A robot vacuum cleaner needs something soft along the front of its bumper, so it doesn't mark furniture. It weighs 4.4 kg loaded and hits at 0.3 m/s, which is 0.2 J. Hits come head-on, and on the shoulders while it turns.

Datum: the centre of the bumper's circle, and the floor. The bumper wall is 175 mm in radius at its lower edge, 13.5 mm up, and leans inward 0.6°. At the nose its underside rises, from 13.5 mm high at 159 mm forward to 20.6 at 168 mm; nothing may hang below that line, because door sills pass there.

Keep clear of the front window, which starts 41.8 mm up, and of a sensor opening on the right, 8.6° to 16.4° forward of the side, which reaches down to 30.5 mm and has corners of 9 mm radius. Don't make the robot wider than 350 mm. One per robot, 50,000 a year.

Soft, tough and cheap to shape points to TPE, injection moulded as one strip and glued to the wall. Its back follows the wall's radius and 0.6° lean, so the glue line is even.

The band runs from 15 to 31 mm above the floor, below the window. It starts 16° forward of each side, about where the sensor's opening ends. Its top is 0.5 mm higher than the opening's lower edge, but the opening's rounded corner leaves nearly 3 mm between them.

Its outer face is an arc of 184 mm radius centred 7 mm behind the bumper's centre. That makes it 1.9 mm thick at the nose's lower edge and nearly 6 mm at about 27°, on the shoulders that strike while turning. From there it tapers to 1.2 mm at the ends, so no blunt edge catches and the robot stays within 350 mm.

At the nose the lower edge is cut to the bumper's rising underside, leaving the way free for sills. The outer face has 1.5° of draft, 0.9° more than the back, so toward the top the band thins to 1.8 mm at the nose and 1 mm at the ends.

The model, in CadQuery:

```python
"""Bumper band. y is forward and z is up from the floor; the origin lies 4 mm behind the centre of the bumper's circle."""

import math
import cadquery as cq

FAR = 250
BODY_R = 175
SKIRT_Z = 13.5
BUMPER_Y = 4
BAND_R, BAND_Y, BAND_ANGLE, BAND_Z, BAND_H = 184, -3, 16, 15, 16
NOSE_Y = (163, 172)
NOSE_Z = 20.6


def polar(r, angle, x=0, y=0):
    return x + r * math.cos(math.radians(angle)), y + r * math.sin(math.radians(angle))


def flipped(points, side):
    return [(side * p[0], *p[1:]) for p in points]


def wall_r(z):
    return BODY_R - (z - SKIRT_Z) * math.tan(math.radians(0.6))


low, high = BAND_Z, BAND_Z + BAND_H
ramp = [
    polar(BODY_R - 5, BAND_ANGLE, 0, BUMPER_Y),
    polar(BODY_R + 1.2, BAND_ANGLE, 0, BUMPER_Y),
    polar(BODY_R + 18, 38, 0, BUMPER_Y),
    (100, FAR),
]
sector = (
    cq.Workplane("XY", origin=(0, 0, low))
    .polyline(ramp + flipped(ramp[::-1], -1))
    .close()
    .extrude(BAND_H, taper=1.5)
)
body = (
    cq.Workplane("XZ", origin=(0, BUMPER_Y, 0))
    .polyline([(0, low), (wall_r(low), low), (wall_r(high), high), (0, high)])
    .close()
    .revolve(360, (0, 0, 0), (0, 1, 0))
)
nose_cut = (
    cq.Workplane("YZ")
    .polyline([(NOSE_Y[0], 0), (FAR, 0), (FAR, NOSE_Z), (NOSE_Y[1], NOSE_Z), (NOSE_Y[0], SKIRT_Z)])
    .close()
    .extrude(FAR, both=True)
)

band = (
    cq.Workplane("XY", origin=(0, BAND_Y, low))
    .circle(BAND_R)
    .extrude(BAND_H, taper=1.5)
    .intersect(sector)
    .cut(body)
    .cut(nose_cut)
)

result = band
```
